This deck carries the drive of a telescopic column and closes the foot of its middle tube. Datum: tube axis, deck underside; sizes in mm.

- Tube above: 116 square with 14 chamfers, M5 screw ports at (±47.5, ±47.5). The deck slides inside a 119 square tube.
- Lead screws at (26, −15), going up, and (−26, −15), going down. Each has a 10 × 30 × 14 bearing and a 16 gear hub. The first pushes the deck down, the second up: 700 N, 1,400 at peak. Hoisting reverses this with about 250 N.
- Motor below at (0, 15.4): pilot 22, four M3 threads on a 34 circle. Its pinion starts 19 above its face.
- A switch post with an M4 thread stands at (0, 44); a 4 mm lead and two of 1.5 mm from the post's switches pass at (−28, 24).

We build 300 a year.

Both screws push hard one way and pull lightly the other, so each bearing goes in from the side that puts the push on solid metal: the upgoing screw's from above, the downgoing one's from below. The deck is 16 mm thick, 14 for the bearing and 2 for a shoulder around a 25 mm eye, which also passes the gear hub. At peak the shoulder shears at 1,400 / (π × 30 × 2) = 7.4 MPa. Four M3 threads round each seat take a cover plate for the pull.

It is milled from 6061 from both sides. The outline repeats the tube's. The motor's screw heads are sunk 6 mm into the top, under the gears. Plain holes take the four tube screws and the post's screw, and a 10 mm hole passes the three leads.

The model, in build123d:

```python
"""Drive deck. Heights are the column's: the deck's underside lies at z = 400, its top at 416."""

import math
from dataclasses import dataclass, replace
from build123d import *

SLEEVE_TOP = 953
BEARING_PRESS = 0.008
PITCH = {2: 0.4, 2.5: 0.45, 3: 0.5, 4: 0.7, 5: 0.8, 6: 1, 8: 1.25}
CLEARANCE = {2: 2.4, 2.5: 2.9, 2.9: 3.4, 3: 3.4, 4: 4.5, 5: 5.5, 6: 6.6, 8: 9}
HEAD = {2: 3.8, 2.5: 4.5, 2.9: 5.5, 3: 5.5, 4: 7, 5: 8.5, 6: 10, 8: 13}
CAP, SUNK, TAPPING = "ISO4762", "ISO10642", "TAPPING"  # screws in metal and lock nuts are set with threadlocker
HERE, FLIP = Location(), Rot(180, 0, 0)
FRONT_VIEW = Plane.XZ.location
Z = Vector(0, 0, 1)
CUT = Mode.SUBTRACT


def facing(point, way, across=None):
    """A frame at a point, its z along way and its x along across."""
    return Plane(origin=point, z_dir=way, x_dir=across).location


def bolt_circle(diameter, count, start=45):
    return [Rot(0, 0, start + 360 * k / count) * Pos(diameter / 2, 0) for k in range(count)]


def corners(x, y):
    return [(x, y), (-x, y), (-x, -y), (x, -y)]


@dataclass
class Hole:
    """Drilled from the origin of a frame along its -z."""
    at: Location
    d: float
    depth: float
    tap: float = 0
    tap_depth: float = 0
    sink: float = 0
    flat: bool = False
    ream: bool = False
    through: bool = False


@dataclass
class Screws:
    """A set of like screws: each spot is under a head, and grip is the length that passes the clamped piece."""
    size: float
    length: float
    grip: float
    spots: list
    kind: str = CAP

    @property
    def name(self):
        word = {CAP: "Cap screw M", SUNK: "Countersunk screw M", TAPPING: "Tapping screw "}[self.kind]
        return f"{word}{self.size}x{self.length}"

    def moved(self, frame):
        return replace(self, spots=[frame * spot for spot in self.spots])

    def clear(self, counterbore=0):
        sink = 2.24 * self.size if self.kind == SUNK else 0
        heads = [Hole(spot * Pos(0, 0, counterbore), HEAD[self.size] + 0.5, counterbore, flat=True) for spot in self.spots if counterbore]
        return heads + [Hole(spot, CLEARANCE[self.size], self.grip, sink=sink, through=True) for spot in self.spots]

    def tapped(self, through=0):
        mouths, engaged = [spot * Pos(0, 0, -self.grip) for spot in self.spots], self.length - self.grip
        if self.kind == TAPPING:
            return [Hole(mouth, 2.3, engaged + 1) for mouth in mouths]
        pitch = PITCH[self.size]
        thread = through or engaged + 2 * pitch
        return [Hole(mouth, self.size - pitch, through or thread + 2 * pitch, self.size, thread, through=bool(through)) for mouth in mouths]

    def threads(self, through=0):
        return [{"male": False, "d": self.size, "pitch": PITCH[self.size], "from": hole.at.position,
                 "to": (hole.at * Pos(0, 0, -hole.tap_depth)).position} for hole in self.tapped(through)]


def outline(points):
    """A closed sketch through (x, y) or (x, y, corner radius)."""
    with BuildSketch() as sketch:
        with BuildLine():
            Polyline([p[:2] for p in points], close=True)
        make_face()
        for x, y, radius in (p for p in points if len(p) == 3 and p[2]):
            fillet(sketch.vertices().sort_by_distance((x, y, 0))[0], radius)
    return sketch.face()


def both_sides(points):
    """The right half of an outline, completed by its mirror image."""
    return [*points, *[(-p[0], *p[1:]) for p in reversed(points) if p[0]]]


def prism(sketch, z0, z1, at=HERE, mode=Mode.ADD):
    extrude(sketch.moved(at * Pos(0, 0, min(z0, z1))), abs(z1 - z0), dir=Plane(at).z_dir, mode=mode)


def boss(d, z0, z1, at=HERE, mode=Mode.ADD):
    with Locations(at * Pos(0, 0, (z0 + z1) / 2)):
        Cylinder(d / 2, abs(z1 - z0), mode=mode)


def bore(d, z0, z1, at=HERE):
    boss(d, z0, z1, at, CUT)


def turned(profile, at=HERE, mode=Mode.ADD):
    """Revolves a profile of (diameter, z) about z."""
    half = outline([(p[0] / 2, *p[1:]) for p in profile]).moved(at * FRONT_VIEW)
    revolve(half, Axis(at.position, Plane(at).z_dir), mode=mode)


def drill(holes):
    tools = []
    for hole in holes:
        down = Plane(hole.at * FLIP)
        tools.append(Solid.make_cylinder(hole.d / 2, hole.depth, down))
        if hole.tap:
            tools.append(Solid.make_cylinder(hole.tap / 2, hole.tap_depth, down))
        if hole.sink:
            tools.append(Solid.make_cone(hole.sink / 2, hole.d / 2, (hole.sink - hole.d) / 2, down))
    if tools:
        add(tools, mode=CUT)


GEAR_MODULE = 1


def bearing_seat(bearing):
    """Diameter and depth."""
    return bearing[1] - BEARING_PRESS, bearing[2]


def lead_in(d, at):
    turned([(0, 0), (d + 1, 0), (d - 1, -1), (0, -1)], at, CUT)


PORT_SCREW = 5
DECK_Z = (400, 416)
CAP_TOP = SLEEVE_TOP + 10
CAP_LIP = 2


@dataclass(eq=False)
class Stage:
    """An extruded tube with chamfered corners and a screw port in each."""
    width: float
    corner: float
    z0: float
    z1: float
    side_port: tuple = ()  # where the ports lie on the side walls instead

    @property
    def ports(self):
        inset = (self.width - self.corner) / 2 - 3.5
        return corners(*self.side_port or (inset, inset))

    def screws(self, length, grip, top, kind=CAP):
        spots = [Pos(x, y, self.z1 + grip) if top else Pos(x, y, self.z0 - grip) * FLIP for x, y in self.ports]
        return Screws(PORT_SCREW, length, grip, spots, kind)


MIDDLE_STAGE = Stage(116, 14, DECK_Z[1], CAP_TOP - CAP_LIP)
DECK_SCREWS = MIDDLE_STAGE.screws(30, 16, False)
LIFT_TEETH = 48
MOTOR_TEETH = 32
LIFT_BEARING = (10, 30, 14)
UP_SCREW, DOWN_SCREW = Pos(26, -15), Pos(-26, -15)
MOTOR_AT = Pos(0, -15 + math.sqrt((GEAR_MODULE * (LIFT_TEETH + MOTOR_TEETH) / 2) ** 2 - 26 ** 2), DECK_Z[0])
MOTOR_SCREWS = Screws(3, 16, 10, [Pos(0, 0, 10) * spot for spot in bolt_circle(34, 4, 0)])
DECK_SEATS = [facing(screw.position + Z * z, way, MOTOR_AT.position - screw.position - Z * DECK_Z[0])
              for screw, z, way in ((UP_SCREW, DECK_Z[1], Z), (DOWN_SCREW, DECK_Z[0], -Z))]  # x points to the motor
DECK_EYE, BEARING_PLATE = LIFT_BEARING[1] - 5, (36, 3)
PLATE_SCREWS = Screws(3, 10, BEARING_PLATE[1], [Pos(x, y, BEARING_PLATE[1]) for x, y in corners(13.5, 13.5)], SUNK)
POST_AT = Pos(0, 44, DECK_Z[1])
POST_SCREW = Screws(4, 25, 16, [Pos(0, 0, -16) * FLIP])
LEAD_WAY = (-28, 24)
DECK_HOLES = (DECK_SCREWS.clear() + MOTOR_SCREWS.moved(MOTOR_AT).clear(counterbore=6) + POST_SCREW.moved(POST_AT).clear()
              + [Hole(Pos(*LEAD_WAY, DECK_Z[1]), 10, 16, through=True)] + [hole for at in DECK_SEATS for hole in PLATE_SCREWS.moved(at).tapped()])


def octagon(width, corner, radius=1):
    a, b = width / 2, width / 2 - corner
    return outline(both_sides([(b, -a, radius), (a, -b, radius), (a, b, radius), (b, a, radius)]))


MOTOR_PILOT = 22
stock = 0

seat, depth = bearing_seat(LIFT_BEARING)
with BuildPart() as part:
    prism(octagon(MIDDLE_STAGE.width, MIDDLE_STAGE.corner), *DECK_Z)
    for at in DECK_SEATS:
        bore(seat - 2 * stock, -depth, 0, at)
        bore(DECK_EYE, -20, 0, at)
        lead_in(seat, at)
    bore(MOTOR_PILOT, 0, 20, MOTOR_AT)
    drill(DECK_HOLES)

result = part.part
```
